Arm side of a drone's folding joint. Datum: middle of the joint face, x outward along the arm, z up, in mm.

- Arm: carbon tube 40 x 36, starting at x 8; its rotor lifts 216 N at x 460. A 10 mm harness slides through.
- Frame side: flat face 50 x 48 with an O-ring reaching 46 across, and a hinge tongue 29.8 thick over its bushes.
- Hinge: 10 mm pin upright at (0, −40), with 48 between head and circlip. When folded, the tongue's heel stops on a face 12 from the pin.
- An index plunger, M10 x 1 with 10 of thread, points at the pin's axis along x at z 0.
- Latch lever, 20 wide, on a 4 mm cross pin at x 15, z 28.5. Its 10 mm spring stands on z 22 at x 42.

The tube must not turn or pull out, but must be replaceable. Spray. 400 a year.

Hinge, face and tube bore have to be true to each other, so this is one piece of 6061, milled in four set-ups and anodised.

The tube sits in a 40.1 mm bore, 72 mm long, in a sleeve 46 mm outside. A 3 mm slit under the sleeve and two M4 pinch screws grip it; a third M4 screw at x 15 enters the tube, so it cannot turn or creep. Where the sleeve meets the flange the moment is 216 N x 438 mm = 95 N m, about 23 MPa on the plain ring.

The flange is 22 mm thick and gives the O-ring a flat face. Beside it a fork with a 30 mm gap takes the tongue, and a post at x 12 both stops the heel and holds the plunger's thread. Ears 20.4 mm apart carry the latch. The cable way is 34 mm, with its mouth rounded 2 mm, because the harness slides there at every fold.

The model, in OpenSCAD:

```openscad
// Fold clamp B.

$fn = 96;
eps = 0.01;

SIDES = [-1, 1];  // left, right
CLEAR_4 = 4.5;  // ISO 273 medium
LEAD_IN = 0.5;
TUBE_PLAY = 0.1;  // the clamp's bore over the tube, on the diameter
ARM_D = 40;
PIN_Y = 40;
HINGE_D = 10;
LUG_R = 11;
LUG_BLEND = 5.1;
FLANGE_W = 50;
FLANGE_H = 48;
FLANGE_R = 10;
FORK_GAP = 30;
// the post in the fork, which carries the lock and stops the heel
POST_X = 12;
POST_Y = 48;
POST_W = 20;
FORK_R = 2.5;
LOCK_D = 10;
CLAMP_MOUTH = 2;
CLAMP_L = 80;
CLAMP_FLANGE = 22;
SLEEVE_D = 46;
TUBE_STOP = 8;
WAY_D = 34;
RIB_W = 16;
RIB_Z = 32;
RIB_BLEND = 6.5;
SLIT_W = 3;
PINCH_X = [40, 68];
PINCH_Z = -27;
LOCATE_X = 15;
LATCH_X = 15;
LATCH_Z = 28.5;
LATCH_PIN = 4;
LATCH_W = 20;
LATCH_PLAY = 0.2;
EAR_W = 30;
EAR_L = 14;
EAR_TOP = 34;
SPRING_X = 42;
SPRING_SEAT = 10.5;
SPRING_FOOT = 22;
SLIT_FROM = CLAMP_FLANGE + SLIT_W;

// Where a line from the point touches the circle about the origin, on the clockwise side.
function tangent_from(point, radius) =
    let (angle = atan2(point[1], point[0]) - acos(radius / norm(point)))
    radius * [cos(angle), sin(angle)];

// A box between two values on each axis.
module block(x, y, z) {
    translate([min(x), min(y), min(z)])
        cube([abs(x[1] - x[0]), abs(y[1] - y[0]), abs(z[1] - z[0])]);
}

// Rounds the inner corners of an outline.
module blend(r) {
    offset(r = -r) offset(delta = r) children();
}

module flange_outline() {
    hull() {
        translate([0, -FLANGE_H / 2]) square([FLANGE_W / 2, FLANGE_H]);
        for (s = SIDES)
            translate([FLANGE_R - FLANGE_W / 2, s * (FLANGE_H / 2 - FLANGE_R)]) circle(FLANGE_R);
    }
}

// A hinge lug in plan: round the pin, back to the flange's side, and blended into the fold's face.
module lug_outline() {
    side = FLANGE_W / 2;
    touch = tangent_from([-CLAMP_FLANGE, side - PIN_Y], LUG_R);
    blend(LUG_BLEND) {
        translate([0, PIN_Y]) circle(LUG_R);
        polygon([[0, 0], [CLAMP_FLANGE, 0], [CLAMP_FLANGE, side], [0, PIN_Y]]);
    }
    polygon([[0, 0], [CLAMP_FLANGE, 0], [CLAMP_FLANGE, side],
             [-touch[0], PIN_Y + touch[1]], [0, PIN_Y]]);
}

// A tube clamp's section: a blended rib for the pinch screws on one side, a flat keel on the other.
module sleeve_outline() {
    keel_z = FLANGE_H / 2;
    touch = tangent_from([RIB_W / 2, keel_z], SLEEVE_D / 2);
    blend(RIB_BLEND) {
        circle(d = SLEEVE_D);
        translate([-RIB_W / 2, -RIB_Z]) square([RIB_W, RIB_Z]);
    }
    polygon([[touch[0], touch[1]], [RIB_W / 2, keel_z], [-RIB_W / 2, keel_z],
             [-touch[0], touch[1]], [0, 0]]);
}

module body() {
    rotate([90, 0, 90]) linear_extrude(CLAMP_FLANGE) flange_outline();
    block([0, CLAMP_FLANGE], [-RIB_W / 2 - 1, RIB_W / 2 + 1], [-RIB_Z, 0]);
    translate([CLAMP_FLANGE - eps, 0, 0]) rotate([90, 0, 90])
        linear_extrude(CLAMP_L - CLAMP_FLANGE + eps) sleeve_outline();
    linear_extrude(FLANGE_H, center = true) lug_outline();
    block([POST_X, CLAMP_FLANGE], [FLANGE_W / 2 - 1, POST_Y], [-POST_W / 2, POST_W / 2]);
    for (s = SIDES)
        block([LATCH_X - EAR_L / 2, LATCH_X + EAR_L / 2],
              [s * (LATCH_W / 2 + LATCH_PLAY), s * EAR_W / 2],
              [FLANGE_H / 2 - eps, EAR_TOP]);
}

module fork() {
    translate([0, FLANGE_W / 2 + PIN_Y, 0]) rotate([90, 0, 0]) linear_extrude(PIN_Y)
        offset(r = FORK_R) offset(delta = -FORK_R)
            translate([POST_X - PIN_Y, -FORK_GAP / 2]) square([PIN_Y, FORK_GAP]);
}

// The way through the flange with its round mouth, and the tube's bore with its lead-in.
module tube_bore() {
    way = WAY_D / 2;
    bore = (ARM_D + TUBE_PLAY) / 2;
    rotate([0, 90, 0]) rotate_extrude() polygon(concat(
        [[0, -eps], [way + CLAMP_MOUTH, -eps]],
        [for (a = [0 : 5 : 90]) [way + CLAMP_MOUTH * (1 - sin(a)), CLAMP_MOUTH * (1 - cos(a))]],
        [[way, TUBE_STOP], [bore, TUBE_STOP], [bore, CLAMP_L - LEAD_IN],
         [bore + LEAD_IN + eps, CLAMP_L + eps], [0, CLAMP_L + eps]]));
}

module hinge_hole() {
    translate([0, PIN_Y, 0]) {
        cylinder(d = HINGE_D, h = FLANGE_H + 2 * eps, center = true);
        translate([0, 0, FLANGE_H / 2 - LEAD_IN])
            cylinder(r1 = HINGE_D / 2, r2 = HINGE_D / 2 + LEAD_IN + eps, h = LEAD_IN + eps);
    }
}

module pinch_hole() {
    rotate([90, 0, 0]) {
        translate([0, 0, -RIB_W]) cylinder(d = 8, h = RIB_W / 2);
        translate([0, 0, -RIB_W / 2 - eps]) cylinder(d = CLEAR_4, h = (RIB_W - SLIT_W) / 2 + 2 * eps);
        translate([0, 0, SLIT_W / 2 - eps]) cylinder(d = 4, h = RIB_W / 2 + eps);
    }
}

module slit() {
    translate([0, 0, -RIB_Z - eps]) linear_extrude(RIB_Z / 2 + eps) hull() {
        translate([SLIT_FROM, 0]) circle(d = SLIT_W);
        translate([CLAMP_L + SLIT_W, 0]) circle(d = SLIT_W);
    }
}

module clamp() {
    difference() {
        body();
        fork();
        tube_bore();
        hinge_hole();
        // spring seat
        translate([SPRING_X, 0, SPRING_FOOT])
            cylinder(d = SPRING_SEAT, h = FLANGE_H / 2 - SPRING_FOOT + eps);
        // lock screw
        translate([POST_X - eps, PIN_Y, 0]) rotate([0, 90, 0])
            cylinder(d = LOCK_D, h = CLAMP_FLANGE - POST_X + 2 * eps);
        // locating screw
        translate([LOCATE_X, 0, -RIB_Z - eps])
            cylinder(d = 4, h = RIB_Z - ARM_D / 2 + 1 + eps);
        // latch pin
        translate([LATCH_X, 0, LATCH_Z]) rotate([90, 0, 0])
            cylinder(d = LATCH_PIN, h = EAR_W + 2 * eps, center = true);
        for (x = PINCH_X)
            translate([x, 0, PINCH_Z]) pinch_hole();
        slit();
    }
}

mirror([0, 1, 0]) clamp();
```
